A tool for crates hangs from this vertical spindle and turns by hand at the end of a lifting arm. 40 a year. Heights are from the top of the bearing housing, down negative.
- Taper roller bearings, 30 mm bore: the lower from -70 to -53, pressed on; the upper from -38 to -21, sliding, under an M30 x 1.5 nut 9 mm thick. The lower one clears a 1 mm root radius.
- Seal lip for a 40 mm shaft at about -75.
- Brake wheel, 40 mm bore, from -135 to -115, fitted from above and held by set screws.
- Flange, 10 mm thick with a 30.4 mm bore, from -182 to -172, with gussets that meet the spindle at a radius of 22 mm. The tool's flange below it has a 30 mm centring bore.
- Stop dog, 19 mm across flats, from -11.2 up; cap above it at +1, on two M4 screws 17 mm apart.
- Bending 230 Nm, pull 0.9 kN.

The highest stress is where the spindle enters the lower bearing: 230 Nm on a 30 mm diameter is 87 MPa. S355 covers that and can be welded to the flange. The spindle is turned from bar in two set-ups.

Nothing above a piece's seat is larger than its bore, so nut, bearings and wheel all go on from above. The stub is 27 mm with two flats for the dog and two M4 threads for the cap. Below the M30 thread and its relief, the upper bearing slides on 29.98 mm and the lower is pressed onto 30.02 mm. That one rests on the end of the 40 mm seal land, with a 1 mm root radius.

A 35 mm waist follows, at 55 MPa. The wheel's seat is 39.96 mm. Below it a 44 mm hub meets the gussets, and a 29.96 mm pilot passes through the flange and 6 mm into the tool's bore to centre it.

The model, in build123d:

```python
"""Wrist spindle."""

import math
from build123d import *

PITCH = {3: 0.5, 4: 0.7, 5: 0.8, 6: 1, 8: 1.25, 10: 1.5, 12: 1.75, 16: 1.5, 20: 1.5, 30: 1.5, 32: 1.5, 35: 1.5, 55: 2, 9.73: 0.907,
         13.16: 1.337, 20.96: 1.814}
CORE = {3: 2.5, 4: 3.3, 5: 4.2, 6: 5, 8: 6.8, 10: 8.5, 12: 10.2, 20: 18.5, 13.16: 11.8}
EDGE = 0.6  # lead-in on turned edges
SLIP = 0.04  # play of a pilot or a pin in its bore
SEAT_FIT = 0.02
SEAT_PLAY = 0.02
WRIST_BEARING = (30, 55, 17, 13, 5.8, 19)  # 32006
WRIST_SEAL = (40, 55, 8)
ARM_ROOT = 1
WRIST_WHEEL = (76, WRIST_SEAL[0], 20, 15, 11)
WRIST_WHEEL_Z = -125
PORT_PITCH = 15
END_PLAY = 0.2
WRIST_CUPS = (-53, -38)
WRIST_RELIEF, WRIST_THREAD_END = (-25, -22), -11.5
WRIST_WAIST_D, WRIST_WAIST = 35, (-113.5, -85)  # the spindle between wheel and housing
WRIST_SEAT_TOP, WRIST_LAND = -116, -78  # ends of the wheel's seat and of the seal's land, whose top carries the lower cone on a flat of 32 to 38
CAP_GAP = 1
CAP_SCREW_X = 8.5
CAP_THREAD = 11
DOG_T = 12
DOG_Z = CAP_GAP - DOG_T - END_PLAY
WRIST_STUB_D = 27
WRIST_FLATS = 19
WRIST_HUB_D = 44
WRIST_FLANGE_T = 10
WRIST_JOINT = -182
WRIST_SPIGOT = 30
LOW = (Align.CENTER, Align.CENTER, Align.MIN)


def row(count, pitch=PORT_PITCH):
    return [pitch * (k - (count - 1) / 2) for k in range(count)]


def near(shapes, point):
    return shapes.sort_by_distance(point)[0]


def half_section(points, edge=EDGE, root=None):
    """The half section (r, z) of a round piece, with a lead-in on its outer corners; root is an inner corner and its radius."""
    corners = list(zip(points[-1:] + points[:-1], points, points[1:] + points[:1]))
    turning = sum(a[0] * b[1] - b[0] * a[1] for a, b, _ in corners)
    outline = []
    for a, b, c in corners:
        back, on = Vector(a) - Vector(b), Vector(c) - Vector(b)
        size = min(edge, 0.4 * back.length, 0.4 * on.length)
        if edge and b[0] > 0 and on.cross(back).Z * turning > 0 and abs(back.dot(on)) < 1e-6:
            outline += [tuple(Vector(b) + way.normalized() * size)[:2] for way in (back, on)]
        else:
            outline.append(b)
    with BuildSketch(Plane.XZ) as sketch:
        Polygon(*(outline if turning > 0 else outline[::-1]), align=None)
        if root:
            fillet(near(sketch.vertices(), root[0]), root[1])
    return sketch.sketch


def steps(*rows):
    """Corners of a stepped outline from rows of (diameter, from, to)."""
    return [(d / 2, z) for d, *ends in rows for z in ends]


def drilled(places, d, depth, core=None, beyond=0):
    """Blind holes that go in against each place's z and end in the drill's point; with a core, the tap drill goes on beyond."""
    tip = (core or d) / 2
    outline = [(0, 0), (d / 2, 0), (d / 2, -depth)] + ([(tip, -depth), (tip, -depth - beyond)] if core else [])
    hole = revolve(half_section(outline + [(0, -depth - beyond - 0.6 * tip)], 0), Axis.Z, mode=Mode.PRIVATE)
    with Locations(*places):
        add(hole, mode=Mode.SUBTRACT)


def tapped(places, d, depth):
    drilled(places, d, depth, CORE[d], math.ceil(3 * PITCH[d]))


d, _, width = WRIST_BEARING[:3]
low, wheel, face = WRIST_CUPS[0] - width, WRIST_WHEEL_Z - WRIST_WHEEL[2] / 2, WRIST_JOINT + WRIST_FLANGE_T
with BuildPart() as part:
    revolve(half_section(steps((0, WRIST_JOINT - 6), (WRIST_SPIGOT - SLIP, WRIST_JOINT - 6, face), (WRIST_HUB_D, face, wheel),
                               (WRIST_WHEEL[1] - SLIP, wheel, WRIST_SEAT_TOP), (WRIST_WAIST_D, *WRIST_WAIST), (WRIST_SEAL[0] - SLIP, WRIST_LAND, low),
                               (d + SEAT_FIT, low, WRIST_CUPS[0]), (d - SEAT_PLAY, WRIST_CUPS[0] + 2, WRIST_RELIEF[0]),
                               (d - 2.4, *WRIST_RELIEF), (d, WRIST_RELIEF[1], WRIST_THREAD_END), (WRIST_STUB_D, WRIST_THREAD_END, CAP_GAP),
                               (0, CAP_GAP)), 1, ((d / 2, low), ARM_ROOT)), Axis.Z)
    with Locations(*[(0, y, DOG_Z) for y in row(2, WRIST_FLATS + d)]):
        Box(d, d, CAP_GAP - DOG_Z, align=LOW, mode=Mode.SUBTRACT)
    tapped([Pos(s * CAP_SCREW_X, 0, CAP_GAP) for s in (-1, 1)], 4, CAP_THREAD)

result = part.part
```
